- Seals the joint between a robot vacuum's blower and its lift-out dust box, so that the suction acts on the box and not on the robot's inside.
- Blower side: a flat steel guard, 52 x 26 mm with 2 mm corners, upright. The air passes through its middle 44 x 18 mm.
- Box side: a smooth plastic wall, 2.1 mm from the guard at mid-height, with an opening of 44 x 18 mm opposite the guard's. It leans 1°, so the gap is 0.2 mm wider at the foot and as much narrower at the top. The box's lower edge is bevelled by 1.2 mm.
- The box slides down past the seal at every emptying and is held back against it only lightly: the seal can push it 0.1 mm away before ribs at the box's front stop it.
- Suction: 1,400 Pa. Air with fine dust.
- 100,000 a year.

Because the gap isn't even and the box is pressed back only lightly, the seal has to be soft and thick for its gap. I use a foam frame 3 mm thick. It is squeezed by 0.9 mm at mid-height, and still by 0.7 mm at the foot, where the gap is widest. Once it has pushed the box away by its 0.1 mm of play, 0.8 mm and just under 0.6 mm are left.

The frame is 4 mm wide all round. That covers the guard's border exactly and leaves the full 44 x 18 mm open to the air. Its outer corners have the guard's 2 mm radius, so no foam overhangs it.

A flat frame of one thickness is cut from sheet with a steel-rule die, which costs little and needs no mould. It is glued to the guard, so the box slides past it and leaves it in place.

The part in FreeCAD (millimetres):

```python
"""Fan gasket, drawn lying flat about its middle: x runs across the guard and y up it; the face on z = 0 is glued to the guard."""

import FreeCAD as App
import Part
from FreeCAD import Vector

PORT_X, PORT_Z = 27, (17, 43)  # 1 more than half the guard's width; heights of the guard's lower and upper edge in the robot
GASKET_T = 3


def oblong(x0, x1, y0, y1, z0, z1, r):
    """A box with its upright edges rounded to r."""
    box = Part.makeBox(x1 - x0, y1 - y0, z1 - z0, Vector(x0, y0, z0))
    upright = [e for e in box.Edges if e.BoundBox.ZLength > (z1 - z0) / 2]
    return box.makeFillet(r, upright)


def mouth(inset=0):
    half = (PORT_Z[1] - PORT_Z[0]) / 2
    return oblong(1 - PORT_X + inset, PORT_X - 1 - inset, inset - half, half - inset, 0, GASKET_T, 2)


gasket = mouth().cut(mouth(4))

result = gasket
Part.show(result)
```
